If the fermenter's exhaust blocks while air still flows in, vessel pressure must stay below 1.5 bar gauge. A small ball valve on a spare cannula should lift at about 1 bar. This part is its fixed half: it joins the cannula and carries the seat.

The cannula is 3 mm outside and 2.2 mm inside. A silicone bush, 3 x 5 mm and 7 mm long, goes round its last 12 mm.

The valve ball is silicone, 6 mm in diameter. A screwed sleeve holds its spring. From the sleeve's lower end face, an M8 x 1 internal thread runs to 8.5 mm and the spring's upper end rests at 22.5 mm. The spring gives 0.7 N at 9.9 mm long, changes by 0.1 N per mm, and sits on the ball 2.0 mm above its centre.

Humid exhaust gas reaches the part, and it is steamed at 121 °C. We build 200 a year.

The lifting pressure is spring force over seat area, so the seat comes first. A 3 mm hole has 7.07 mm², and 0.7 / 7.07 gives 0.1 MPa, or 1 bar. The 2.2 mm gas bore would not do as a seat: with 3.8 mm² the valve would lift at 1.8 bar, above the limit. The bore is therefore opened to 3 mm over its last 3 mm.

Height matters too, because the sleeve fixes the spring's other end. The ball's centre stands 2.6 mm above the seat edge, so the seat belongs 22.5 - 9.9 - 2.0 - 2.6 = 8 mm above the shoulder on which the sleeve stops. An error of 1 mm would shift the lift by about 0.14 bar. Turning holds it far closer.

At the other end, a 4.6 mm socket, 12 mm deep, squeezes the bush's 1 mm wall to 0.8 mm on the cannula. PEEK keeps seat and thread stiff in steam.

The model, in build123d:

```python
"""Relief body."""

from build123d import *

SOCKET_D = 4.6
SOCKET_L = 12
BARB_Z = 32
BALL_SEAT = 3
CUT = Mode.SUBTRACT


def outline(points, plane=Plane.XY):
    """A sketch through (u, v) points; a third number rounds that corner."""
    with BuildSketch(plane, mode=Mode.PRIVATE) as sketch:
        Polygon(*[p[:2] for p in points], align=None)
        for u, v, radius in (p for p in points if len(p) == 3):
            fillet(sketch.vertices().sort_by_distance((u, v))[0], radius)
    return sketch.sketch


def turn(*points, at=Location(), mode=Mode.ADD):
    revolve(at * outline(points, Plane.XZ), Axis(at), mode=mode)


def rod(d, start, end, mode=Mode.ADD):
    with Locations((0, 0, (start + end) / 2)):
        Cylinder(d / 2, abs(end - start), mode=mode)


def holes(places, d, depth, sink=0):
    """Holes that enter against each place's z axis."""
    with Locations(*places):
        rod(d, 0.5, -depth, CUT)
        if sink:
            Cone(0, sink / 2, sink / 2, align=(Align.CENTER, Align.CENTER, Align.MAX), mode=CUT)


def lift(z):
    return Pos(0, 0, z)


FLIP = Rot(180, 0, 0)


def connector(*top):
    """Its socket squeezes a silicone bush onto the cannula by a fifth."""
    turn((0, 0), (3.1, 0), (5, 5), (5, 23.5), (4.5, 24), (3.3, 24), (3.3, 26), (4, 26), (4, 31.3), (3.3, BARB_Z), *top)
    rod(2.2, 0, top[-1][1], CUT)
    holes([FLIP], SOCKET_D, SOCKET_L, sink=SOCKET_D + 0.8)


with BuildPart() as body:
    connector((0, BARB_Z))
    holes([lift(BARB_Z)], BALL_SEAT, 3)

result = body.part
```
